- Sets heat or speed on a laboratory stirrer, turned by hand, often in wet gloves. The user must see where it points.
- Heights are from the panel's face, radii from the shaft's axis.
- Shaft: 6 mm, with a flat leaving 4.5 mm. The flat runs from 2.2 mm to the shaft's end at 9.5 mm. The pointer must show on the side away from the flat.
- Round the shaft, a threaded bush ends at 2 mm, and a nut 11.5 mm across its corners at 1.5 mm.
- A raised bead surrounds the shaft, with its crest 2 mm high at 13 mm radius. The part must turn clear of it.
- An engraved scale starts at 17 mm radius and must stay visible, so keep within 32 mm across.
- Turning takes 10 to 30 N mm over 270°.
- The panel may reach about 70 °C. Splashes and wiping bring water, detergent and ethanol.
- Two per unit: 20,000 a year.

At 20,000 a year an injection-moulded knob can carry its grip, pointer and shaft fit in one piece. PC-ABS keeps its shape at 70 °C. Whether ethanol crazes it where the shaft strains it has to be tested.

- **Grip.** 27 mm across at the skirt, 24.5 mm at the top and 9 mm high. The hardest turn needs about 30 / 13.5 = 2.2 N at the skirt.
- **Bore.** It is D-shaped and 6.7 mm deep. The shaft's end meets its floor, which holds the skirt 0.8 mm above the bead.
- **Hold.** Three small ribs in the bore reach 0.15 mm into the shaft's circle at the mouth and, with the draft, 0.21 mm at the floor. They crush as the knob is pushed on and press the shaft against its flat, so there is no play and no screw.
- **Walls.** The shell is 1.8 mm thick. The hub and six spokes are about 1.1 mm, thin enough to limit sink marks outside.
- **Pointer.** A groove about 0.4 mm deep runs from the centre over the rim and down the skirt, so it shows from above and from in front.

The part in FreeCAD (millimetres):

```python
"""Knob. Origin on the shaft's axis at the skirt's lower edge, 2.8 mm above the panel's face."""

import math

import FreeCAD as App
import Part
from FreeCAD import Vector

WALL = 3
KNOB_D, KNOB_TOP_D, KNOB_Z, KNOB_H, KNOB_WALL, POINTER_D = 27, 24.5, 2.8, 9, 1.8, 1.2
SHAFT_D = 6
SHAFT_FLAT = 4.5
SHAFT_L = 12.5
HUB_WALL, CRUSH = 1.1, 0.15  # the knob's hub and ribs, and how far the ribs in its bore are crushed at the mouth
DRAFT = math.tan(math.radians(0.5))
O, Z = Vector(0, 0, 0), Vector(0, 0, 1)


def rod(d, z0, z1, origin, direction):
    """A cylinder along direction, from z0 to z1 as measured from origin."""
    axis = Vector(direction).normalize()
    return Part.makeCylinder(d / 2, z1 - z0, origin + axis * z0, axis)


def post(d0, d1, z0, z1):
    """An upright cone: d0 at z0, d1 at z1. Its seam lies on -y, in line with a rib and away from the pointer."""
    return Part.makeCone(d0 / 2, d1 / 2, z1 - z0, Vector(0, 0, z0)).rotated(O, Z, -90)


def d_shaft(d, h):
    """The flat lies away from the pointer, which points along +y. Narrows upwards."""
    flat = d / 2 - SHAFT_FLAT * d / SHAFT_D
    shaft = Part.makeCone(d / 2, d / 2 - h * DRAFT, h)
    below = Part.makePolygon([
        Vector(-d, flat, 0),
        Vector(-d, -d, 0),
        Vector(-d, -d, h),
        Vector(-d, flat + h * DRAFT, h),
        Vector(-d, flat, 0),
    ])
    return shaft.cut(Part.Face(below).extrude(Vector(2 * d, 0, 0)))


def hub_section(wall, z):
    """The outline of the shaft with a wall around it, round at the corners."""
    r = SHAFT_D / 2
    flat = r - SHAFT_FLAT
    a = math.asin(flat / r)
    x = r * math.cos(a)
    side = Vector((r + wall) * math.cos(a), (r + wall) * math.sin(a), z)
    side2 = Vector(-side.x, side.y, z)
    return Part.Wire([
        Part.Arc(side, Vector(0, r + wall, z), side2).toShape(),
        Part.makeCircle(wall, Vector(-x, flat, z), Z, 180 - math.degrees(a), 270),
        Part.LineSegment(Vector(-x, flat - wall, z), Vector(x, flat - wall, z)).toShape(),
        Part.makeCircle(wall, Vector(x, flat, z), Z, 270, 360 + math.degrees(a)),
    ])


inside, rim = KNOB_H - KNOB_WALL, Vector(0, KNOB_TOP_D / 2, KNOB_H)
knob = post(KNOB_D, KNOB_TOP_D, 0, KNOB_H)
knob = knob.makeFillet(0.6, [e for e in knob.Edges if e.CenterOfMass.z > KNOB_H - 0.1])

# hollow, ribbed hub, and a bore whose crush ribs press the shaft onto the flat
knob = knob.cut(post(KNOB_D - 2 * KNOB_WALL, KNOB_TOP_D - 2 * KNOB_WALL + 0.5, 0, inside))
narrowing = inside * DRAFT
hub = Part.makeLoft([hub_section(HUB_WALL - narrowing, 0), hub_section(HUB_WALL, inside)], True, True)
x, y0, y1 = -KNOB_TOP_D / 2, HUB_WALL / 2 - narrowing, HUB_WALL / 2
rib = Part.Face(Part.makePolygon([
    Vector(x, -y0, 0),
    Vector(x, y0, 0),
    Vector(x, y1, inside),
    Vector(x, -y1, inside),
    Vector(x, -y0, 0),
])).extrude(Vector(KNOB_TOP_D, 0, 0))
knob = knob.fuse([hub] + [rib.rotated(O, Z, a) for a in (30, 90, 150)]).removeSplitter()
knob = knob.makeFillet(0.4, [e for e in knob.Edges if abs(e.CenterOfMass.z - inside) < 0.1])

depth = SHAFT_L - WALL - KNOB_Z
bore = d_shaft(SHAFT_D + 0.1, depth)
crush_rib = Part.makeCone(0.4, 0.4 + depth * DRAFT, depth, Vector(SHAFT_D / 2 - CRUSH + 0.4, 0, 0))
for a in (10, 90, 170):
    bore = bore.cut(crush_rib.rotated(O, Z, a))
knob = knob.cut(bore)

# the pointer groove runs from the middle over the rim and down the skirt
knob = knob.cut(rod(POINTER_D, -1, KNOB_TOP_D / 2, rim + Vector(0, 0, 0.2), Vector(0, -1, 0)))
skirt = Vector(0, KNOB_D - KNOB_TOP_D, -2 * KNOB_H)
knob = knob.cut(rod(POINTER_D, -1, KNOB_H + 1, rim + Vector(0, 0.2, 0), skirt))

result = knob
Part.show(result)
```
